- Keeps road grit and spray off the toothed belt on a robot's swing arm, front left and rear right; 200 a year, outdoors.
- Datum: pivot centre on the arm's outer face; x to the axle, y up, depth outward.
- Arm: M4 threads at (116, ±20.5); edges at y = ±27. It slopes 13.5 degrees down towards the axle.
- Inside: belt radius 33 round centres (0,0), (180,0) and an idler that reaches (85,26); flanges of 70 mm on the axle.
- Through the back: a 25.4 mm spacer at (180,0); a 25.4 mm eccentric that turns 5 mm off centre about (85,21).
- A flat lid closes the front with 2.9 mm tapping screws at (42, ±19) and (221.5, 0).
- The wheel begins 46 mm from the arm; only its hub, 44 mm across, reaches in through the lid to 42. Round the hub its back is hollow out to 92 mm across, which takes the head of the last lid screw.
- The case of the same side's other arm shares the pivot: stay between 95 degrees above and 71 below the arm's line, and outside radius 28.
- Water that enters must leave.

A deep tray with posts and a pierced floor is slow to machine and simple to mould. ASA stands sun and rain. The tray opens outward, so it leaves a two-part mould with no slides, which keeps the tool cheap enough for 200 a year.

It is 43 mm deep, which leaves 3 mm for the lid before the wheel. Walls and floor are 2.5 mm, with 1 degree of draft. The inside radius is 37.9 mm at the rim and still clears the 35 mm flanges by about 2 near the floor.

The eccentric sweeps 35.4 mm, so its hole is 37; the axle's is 30. The eccentric's hole reaches y = 39.5, 12.5 mm past the arm's edge, so with the eccentric plain, as it is now, a gap up to 10.8 mm wide lets grit and spray in from behind. The eccentric's designer is therefore asked for a disc on it, which it must have before the case is made: 44 mm across and 1.5 thick, centred on the axis it turns about and 0.5 mm outside the case's floor. It laps 3.5 mm over the hole's edge however the eccentric is turned, and the floor is flat and clear there. The end towards the other case is left open. Its edges lean 3.5 degrees, because core and cavity shut on each other there.

A drain, 12 mm wide at the rim and 7 at the floor, sits under the axle at 76.5 degrees below the arm's line, the lowest point as the arm hangs. Two lid posts are cored from behind, so they don't sink.

The model, in FreeCAD:

```python
"""Leading belt case: the trailing one mirrored, so its depth runs outward from the arm's face at z = 0 to z = -43."""

import math
import FreeCAD as App
import Part
from FreeCAD import Vector

WHEEL_X = 175
ARM_L, ARM_W, ARM_R, ARM_Y = 180, 42, 27, 96
ARM_DROP = math.degrees(math.acos(WHEEL_X / ARM_L))
IDLER_AT = (85, 21)
IDLER_THROW = 5
CASE_R, CASE_WALL, CASE_TOP, CASE_CUT = 37.5, 2.5, 160, (93, -69)  # belt case; the cuts leave room for its partner with both arms pressed into their stops
CASE_DRAFT, CASE_FLARE, CASE_DRAIN = 1, 0.4, 12
CASE_SHUT_OFF, CASE_SET_BACK = 3.5, 1.9  # lean of the open end and the drain, where core meets cavity; the end stands so far back at the rim
CASE_BOLT = (116, 20.5)
LID_BOLTS = [(42, 19), (42, -19), (ARM_L + 41.5, 0)]

CLEAR = {2: 2.4, 3: 3.4, 4: 4.5, 5: 5.5, 6: 6.6}


def drafted(profile, depth, taper):
    """A solid that goes down from its profile and narrows by the taper."""
    foot = profile.makeOffset2D(-depth * math.tan(math.radians(taper)), join=2)
    return Part.makeLoft([profile, foot.translated(Vector(0, 0, -depth))], True, True)


ARM_FACE = ARM_Y + ARM_W / 2
CASE_DEEP = CASE_TOP - ARM_FACE


def case_outline(grow=0.0):
    """Round both pulleys and the idler at its highest, in the arm's x and y."""
    corners = [(0, 0), (ARM_L, 0), (IDLER_AT[0], IDLER_AT[1] + IDLER_THROW), (0, 0)]
    triangle = Part.makePolygon([Vector(x, y, CASE_DEEP) for x, y in corners])
    return triangle.makeOffset2D(CASE_R + grow)


def case_end():
    """The partner's sector and a hole round the pivot, at the rim."""
    outer, inner = CASE_R + 12, ARM_R + 3 + CASE_SET_BACK

    def corner(angle, side, radius):
        """Where a circle round the pivot meets a cut that is set back."""
        a = math.radians(angle)
        along = math.sqrt(radius**2 - CASE_SET_BACK**2)
        return Vector(
            along * math.cos(a) - side * CASE_SET_BACK * math.sin(a),
            along * math.sin(a) + side * CASE_SET_BACK * math.cos(a),
            CASE_DEEP,
        )

    top, bottom = CASE_CUT
    top_out, top_in = corner(top, -1, outer), corner(top, -1, inner)
    bottom_out, bottom_in = corner(bottom, 1, outer), corner(bottom, 1, inner)
    return Part.Wire([
        Part.Arc(top_out, Vector(-outer, 0, CASE_DEEP), bottom_out).toShape(),
        Part.LineSegment(bottom_out, bottom_in).toShape(),
        Part.Arc(bottom_in, Vector(inner, 0, CASE_DEEP), top_in).toShape(),
        Part.LineSegment(top_in, top_out).toShape(),
    ])


def case_hollow():
    """What the case leaves free: its inside, its open end and the drain under the axle, all with draft."""
    room = drafted(case_outline(CASE_FLARE), CASE_DEEP - CASE_WALL, CASE_DRAFT)
    room = room.makeFillet(1.2, [e for e in room.Edges if abs(e.CenterOfMass.z - CASE_WALL) < 0.01])

    end = drafted(case_end(), CASE_DEEP, CASE_SHUT_OFF)

    x, y = 3 * CASE_WALL, CASE_DRAIN / 2
    corners = [(-x, -y), (x, -y), (x, y), (-x, y), (-x, -y)]
    slot = Part.makePolygon([Vector(CASE_R + u, v, CASE_DEEP) for u, v in corners])
    drain = drafted(slot, CASE_DEEP - CASE_WALL, CASE_SHUT_OFF)
    drain.rotate(Vector(0, 0, 0), Vector(0, 0, 1), ARM_DROP - 90)
    drain.translate(Vector(ARM_L, 0, 0))

    return room.fuse(end).removeSplitter().fuse(drain).removeSplitter()


def make_trailing_case():
    """A moulded tray on the arm's outer face; the guard closes it from end to end, and water and grit leave at its lowest point."""
    *posts, ear = [Vector(x, y, 0) for x, y in LID_BOLTS]
    case = drafted(case_outline(CASE_FLARE + CASE_WALL), CASE_DEEP, CASE_DRAFT)
    case = case.fuse(Part.makeCone(3, 3.3, 12, ear + Vector(0, 0, CASE_DEEP - 12))).removeSplitter()
    case = case.cut(case_hollow()).removeSplitter()

    case = case.multiFuse([Part.makeCone(4, 3.2, CASE_DEEP, p) for p in posts]).removeSplitter()
    for p in posts:
        case = case.cut(Part.makeCone(2.2, 1.6, CASE_DEEP - 13, p))
    case = case.makeFillet(0.8, [
        e for e in case.Edges
        if isinstance(e.Curve, Part.Circle) and abs(e.CenterOfMass.z - CASE_WALL) < 0.01 and 3 < e.Curve.Radius < 4
    ])

    holes = [
        Part.makeCylinder(15, CASE_WALL, Vector(ARM_L, 0, 0)),
        Part.makeCylinder(18.5, CASE_WALL, Vector(*IDLER_AT, 0)),  # open past the arm's edge until the eccentric has its disc
    ]
    holes += [Part.makeCylinder(CLEAR[4] / 2, CASE_WALL, Vector(CASE_BOLT[0], s * CASE_BOLT[1], 0)) for s in (1, -1)]
    holes += [Part.makeCone(1.1, 1.2, 10, p + Vector(0, 0, CASE_DEEP - 10)) for p in (*posts, ear)]
    for hole in holes:
        case = case.cut(hole)
    return case.removeSplitter()


result = make_trailing_case().mirror(Vector(0, 0, 0), Vector(0, 0, 1))
Part.show(result)
```
